Under a drone, an action camera is strapped onto this part, which is held at one end only. Distances count from that end.

- Bracket: a flat plate square to this part, with two 2.2 mm holes 17 mm apart, 2 mm below the camera's seat. M2 × 6 screws come through its 3 mm thickness.
- Camera: stands on its 59 × 21 mm face, its centre 41.5 mm out.
- Strap: 20 mm wide and 1 mm thick, centred 25.5 mm out. It passes under this part and must slide at least 2 mm outward to balance the camera.
- Underneath: a sensor board, 19 × 18 mm, on a pad that runs from 0.5 to 15.5 mm out. Its 2.7 mm lead must be tied to one edge near 10.5 mm.
- Load: 9 N down through the camera's centre in a hard landing.
- Its weight hangs off the tilt axis, so it must be light.
- 15,000 are needed each year.

The joint sets the thickness. M2 threads in the end of a 4 mm plate keep 1 mm of metal above and below. In the landing, 9 N × 41.5 mm on a lever of about 1.8 mm pulls each screw with about 105 N, which an M2 carries easily.

The plate is 66 × 23 mm, so it supports the camera to within 5 mm of its far end. A window 10 mm wide and 55 mm long saves nearly 6 g.

Two slits, 2.5 mm wide, run to 38 mm and let the strap slide about 2.5 mm outward; inward, the sensor's pad is in its way. One starts at 8 mm and the other at 12 mm; the extra length takes the lead's tie. Beside window and slits 8 × 4 mm of metal remains, stressed to about 12 MPa.

Outline and window are fine-blanked from 6061-T6. The slits are too narrow for a punch in 4 mm sheet, so they are milled, as is the tapped end.

The part in CadQuery (millimetres):

```python
"""Shelf. Its bracket end is x = 0, the camera's seat z = 0; z runs down, to the underside at z = 4."""

import cadquery as cq

M2 = 2
M2_PITCH = 0.4
BLIND_THREAD, BLIND_DRILL = 5, 6.5  # every blind M2 hole
FRAME_T = 4
TUMBLED_EDGE = 0.2
JOINT_PITCH = 17  # the two M2 screws of each butt joint
SHELF_L, SHELF_W, SHELF_R = 66, 23, 3
SHELF_WINDOW_W, SHELF_WINDOW_FROM, SHELF_WINDOW_TO = 10, 6, 61
SLIT_W, SLIT_Y, SLIT_FROM, SLIT_TO = 2.5, 8.6, 12, 38
TIE_SLIT_FROM = 8  # one slit runs on for the sensor lead's tie
JOINT_Y = (-JOINT_PITCH / 2, JOINT_PITCH / 2)
SLITS = [(TIE_SLIT_FROM, -SLIT_Y), (SLIT_FROM, SLIT_Y)]


def blind_hole():
    """An M2 thread with its drilled run-out, sunk toward +x."""
    core = (M2 - M2_PITCH) / 2
    return (
        cq.Workplane("XY")
        .polyline([
            (0, 0),
            (BLIND_DRILL + 0.6 * core, 0),
            (BLIND_DRILL, core),
            (BLIND_THREAD, core),
            (BLIND_THREAD, M2 / 2),
            (0, M2 / 2),
        ])
        .close()
        .revolve(360, (0, 0, 0), (1, 0, 0))
    )


def slot(start, end, y, width):
    """A slot through the plate, from start to end along x."""
    return (
        cq.Workplane("XY")
        .center((start + end) / 2, y)
        .slot2D(end - start, width)
        .extrude(FRAME_T)
    )


shelf = (
    cq.Workplane("XY")
    .box(SHELF_L, SHELF_W, FRAME_T, centered=(False, True, False))
    .edges("|Z and >X")
    .fillet(SHELF_R)
    .faces("|Z")
    .edges()
    .chamfer(TUMBLED_EDGE)
    .cut(slot(SHELF_WINDOW_FROM, SHELF_WINDOW_TO, 0, SHELF_WINDOW_W))
)

for start, y in SLITS:
    shelf = shelf.cut(slot(start, SLIT_TO, y, SLIT_W))

# The two tapped holes in the bracket end
for y in JOINT_Y:
    shelf = shelf.cut(blind_hole().translate((0, y, FRAME_T / 2)))

result = shelf
```
